This piece carries a robot's spraying arm and turns it about the vertical. Heights are from the top face of the upper bearing. Two 6006 bearings (30 × 55 × 13) have their top faces at 0 and −50. A shaft seal for 55 mm runs between 7 and 15. The arm's foot plate lies at 17, with a 12 mm centre hole and six M5 screws on a 44 mm circle. Below, two clutch plates, bore 15 with a 5 mm keyway, fill −71.5 to −95.5, and disc springs under an M12 nut press them with 710 N. A 6 × 2.5 magnet at the lowest point, −116, faces an angle sensor. The arm brings up to 75 N m of tilting and 10.5 N m of turning. Mist reaches the top. Twenty are made yearly.

Seal land, bearing seats and clutch thread must run true to each other, so all are turned in one chucking from a single 303 bar, which also bears the mist.

The top is a 55 mm flange: its rim is the seal's running surface, and its 11 mm thickness takes the six M5 threads. A 3.5 mm high pilot centres the foot plate. Under it a 36 mm collar rests on the upper bearing's inner ring only.

The 30.01 mm shaft is a light press in both bearings. At the upper one, 75 N m gives 28 MPa. A circlip groove below −63 keeps the lower bearing on.

The shaft then steps down to 15 mm for the clutch, with a keyway 20 long and 3 deep. M12 begins at −94.5, 1 mm inside the lower plate, so the springs press on the plate and never on the step. The magnet's seat is bored in the end, on the axis.

CAD program (OpenSCAD, mm):

```openscad
// Spindle.

$fn = 96;
eps = 0.01;

LEAD_IN = 0.5;
JOURNAL_PRESS = 0.01;
SLEW_PLATE_Z = 386;
SLEW_PLATE_T = 5;
B6006 = [30, 55, 13];  // ball bearing: bore, outside, width
SPINDLE_D = B6006[0] + JOURNAL_PRESS;
FOOT_Z = 408;
HOUSING_Z = SLEW_PLATE_Z + SLEW_PLATE_T;
HOUSING_TOP = 15;
BEARING_SPAN = 50;
SEAL = [55, 68, 8];
SEAL_Z = HOUSING_TOP - SEAL[2];
HOUSING_END = -BEARING_SPAN - B6006[2];
SPINDLE_TOP = FOOT_Z - HOUSING_Z;
SPINDLE_PILOT = 12;
SPINDLE_PCD = 44;
SPINDLE_TAIL = 15;
PULLEY_TOP = -69.5;
PULLEY_HUB = 7;
PULLEY_RIM = 1.5;
PULLEY_FACE = 11;
PULLEY_L = PULLEY_HUB + 2 * PULLEY_RIM + PULLEY_FACE;
LINING = [40, 58, 2];
CLUTCH_T = 3;
CLUTCH_TOP = PULLEY_TOP - PULLEY_HUB + LINING[2] + CLUTCH_T;
CLUTCH_END = PULLEY_TOP - PULLEY_L - LINING[2] - CLUTCH_T;
CLUTCH_THREAD = 12;
TAIL_END = CLUTCH_END + 1;
SPINDLE_END = -116;
MAGNET = [6, 2.5];
MAGNET_SEAT = [MAGNET[0] + 0.1, MAGNET[1]];
// diameter, z, chamfer
SPINDLE_OUT = [
    [CLUTCH_THREAD, SPINDLE_END, 1],
    [CLUTCH_THREAD, TAIL_END],
    [SPINDLE_TAIL - 0.03, TAIL_END, LEAD_IN],
    [SPINDLE_TAIL - 0.03, CLUTCH_TOP],
    [SPINDLE_D, CLUTCH_TOP, 1],
    [SPINDLE_D, 0],
    [36, 0],
    [36, SEAL_Z - 1],
    [SEAL[0], SEAL_Z - 1, 1],
    [SEAL[0], SPINDLE_TOP, LEAD_IN],
    [SPINDLE_PILOT - 0.05, SPINDLE_TOP],
    [SPINDLE_PILOT - 0.05, SPINDLE_TOP + 3.5, LEAD_IN]
];
SPINDLE_GROOVE = [28.6, 1.6];  // DIN 471, 30 x 1.5
SPINDLE_KEY = [5, 20];  // DIN 6885
SPINDLE_KEY_Z = (CLUTCH_TOP + TAIL_END) / 2;
SPINDLE_KEY_SINK = 3;

// A turned outline with its chamfers drawn out as points.
function chamfered(outline) = [
    for (k = [0 : len(outline) - 1])
        let (
            d = outline[k][0],
            z = outline[k][1],
            edge = len(outline[k]) > 2 ? outline[k][2] : 0,
            starts = k == 0 || outline[k - 1][1] == z
        )
        each edge == 0 ? [[d, z]]
            : starts ? [[d - 2 * edge, z], [d, z + edge]]
            : [[d, z - edge], [d - 2 * edge, z]]
];

module turned(outline) {
    rotate_extrude()
        polygon([
            [0, outline[0][1]],
            for (p = chamfered(outline)) [p[0] / 2, p[1]],
            [0, outline[len(outline) - 1][1]]
        ]);
}

module groove(z, size) {
    translate([0, 0, z - size[1]])
        linear_extrude(size[1])
            difference() {
                circle(r = B6006[0]);
                circle(d = size[0]);
            }
}

module keyway(d, z, key, sink) {
    translate([d / 2 - sink, 0, z])
        rotate([90, 0, 90])
            linear_extrude(sink + eps)
                hull()
                    for (side = [-1, 1])
                        translate([0, side * (key[1] - key[0]) / 2])
                            circle(d = key[0]);
}

difference() {
    turned(SPINDLE_OUT);

    groove(HOUSING_END, SPINDLE_GROOVE);

    for (k = [0 : 5])
        rotate([0, 0, 60 * k])
            translate([SPINDLE_PCD / 2, 0, 0])
                cylinder(d = 5, h = SPINDLE_TOP + eps);

    translate([0, 0, SPINDLE_END - eps])
        cylinder(d = MAGNET_SEAT[0], h = MAGNET_SEAT[1] + eps);

    keyway(SPINDLE_TAIL, SPINDLE_KEY_Z, SPINDLE_KEY, SPINDLE_KEY_SINK);
}
```
